- Bottom of a mobile robot's chassis; it carries four steered wheels. 100 a year.
- Datum: the plate's centre, x forward, z = 0 on the upper face.
- Walls stand on it, with outer faces at x ±412 and y ±339, and cross webs at x −196 and x 10. A bumper frame, 960 by 840 outside, lies on it too.
- Steering axes at (±305, ±275). At each, a fixed ring gear of 214 diameter bears at z −10, held by ten M5 screws on a 148 circle that end at z −0.6. Cables pass in a rubber bush for a 60 hole in a 10 wall.
- Moving guards start at z −13.
- Each wheel: up to 4.0 kN upward, with 1.1 kN sideways 260 below the ring's face.
- From below, a technician reaches a brake at (−135, 0). A 26 hose hangs through at (−110, −305).
- Wet, gritty floors.

The four ring gears need flat, level faces, yet the walls and webs will be welded on and will pull the plate. So I laser cut it from 12 mm S235 and mill the ring seats only after welding. Each seat is 218 across and 2 deep. That clears the ring's teeth by 2 mm all round and leaves 10 mm for the bush and for 9.4 mm of M5 thread.

The sideways force makes 1,100 × 0.26 = 286 N m at a seat. The most loaded screw then sees 4 × 286 / (10 × 0.148) = 0.8 kN, which is little for an M5.

Three windows with 30 mm corners take out about 24 kg. Strips of 50 and 55 mm stay between them, under the two webs. The middle window runs to y ±325, so it serves both the brake and the hose. Six 7 mm holes hold the weldment on the mill. The seats are masked when the chassis is powder coated.

CAD program (build123d, mm):

```python
"""Base plate, drawn with its lower face on z = 0; the brief's z = 0, the upper face, is at z = 12 here."""

import math
from functools import cache
from build123d import *

def polar(radius, degrees):
    return radius * math.cos(math.radians(degrees)), radius * math.sin(math.radians(degrees))


def circle_of(pcd, count, start=0):
    return [polar(pcd / 2, start + 360 * k / count) for k in range(count)]


def grid(us, vs):
    return [(u, v) for u in us for v in vs]


def around(centre, spots):
    return [(centre[0] + u, centre[1] + v) for u, v in spots]


def both(size, middle=0):
    return middle - size, middle + size


TOOLING_D = 7  # holes by which a weldment is held on the mill
HALF_LONG, HALF_WIDE = 480, 420  # the far side mirrors the near one
BASE_Z = (258, 270)
BASE_WINDOWS = (((-385, -220), 155), ((-170, -15), 325), ((40, 385), 155))
WHEELBASE = 610
TRACK = 550  # with the wheels straight, nothing stands outside the bumper
SLEW_N = 10  # holes in each ring
SLEW_PCO = 148  # circle of the ring gear's screws
SLEW_OUTER = circle_of(SLEW_PCO, SLEW_N)
RING_Z = (238, 260)
HUB_BORE = 60
SLEW_SEAT_D = 218  # milled in the base plate after welding
BASE_TOOLING = grid((-380, 110, 380), both(175))
ADD, CUT = Mode.ADD, Mode.SUBTRACT
CENTRE = ((0, 0),)
FLIP = Rot(180, 0, 0)
TOWARD = {"+z": Rot(0, 0, 0), "-z": FLIP, "+x": Rot(0, 90, 0), "-x": Rot(0, -90, 0), "+y": Rot(-90, 0, 0), "-y": Rot(90, 0, 0)}


def point(axis, level, spot):
    """A point at that level along the axis; the spot holds the other two coordinates in the order x, y, z."""
    u, v = spot
    return {"x": (level, u, v), "y": (u, level, v), "z": (u, v, level)}[axis]


def rods(d, span, spots=CENTRE, axis="z", at=Location(), mode=ADD):
    with Locations(*[at * Pos(point(axis, sum(span) / 2, spot)) * TOWARD["+" + axis] for spot in spots]):
        Cylinder(d / 2, abs(span[1] - span[0]), mode=mode)


def holes(d, span, spots=CENTRE, axis="z", at=Location()):
    """Plain holes; a tapped hole is drawn at its thread's diameter."""
    rods(d, span, spots, axis, at, CUT)


def outline(corners, plane=Plane.XY):
    """A sketch through corners (u, v), or (u, v, radius) where they are rounded."""
    with BuildSketch() as sketch:
        Polygon(*[c[:2] for c in corners], align=None)
        for u, v, radius in (c for c in corners if len(c) > 2):
            fillet(sketch.vertices().sort_by_distance((u, v, 0))[0], radius)
    return plane * sketch.sketch


def rectangle(us, vs, radius=0):
    return [(u, v, radius) if radius else (u, v) for u, v in ((us[0], vs[0]), (us[1], vs[0]), (us[1], vs[1]), (us[0], vs[1]))]


def prism(corners, span, axis="z", mode=ADD):
    plane = {"x": Plane.YZ.offset(span[0]), "y": Plane.XZ.offset(-span[0]), "z": Plane.XY.offset(span[0])}[axis]
    extrude(outline(corners, plane), span[1] - span[0], dir=point(axis, 1, (0, 0)), mode=mode)


def steering_axes():
    return grid(both(WHEELBASE / 2), both(TRACK / 2))


@cache
def make_base_plate():
    span = (0, BASE_Z[1] - BASE_Z[0])
    with BuildPart() as plate:
        prism(rectangle(both(HALF_LONG), both(HALF_WIDE), 3), span)
        for xs, half in BASE_WINDOWS:
            prism(rectangle(xs, both(half), 30), span, mode=CUT)
        holes(TOOLING_D, span, BASE_TOOLING)
        holes(HUB_BORE, span, steering_axes())
        holes(SLEW_SEAT_D, (0, RING_Z[1] - BASE_Z[0]), steering_axes())
        holes(5, span, [s for centre in steering_axes() for s in around(centre, SLEW_OUTER)])
    return plate.part


result = make_base_plate()
```
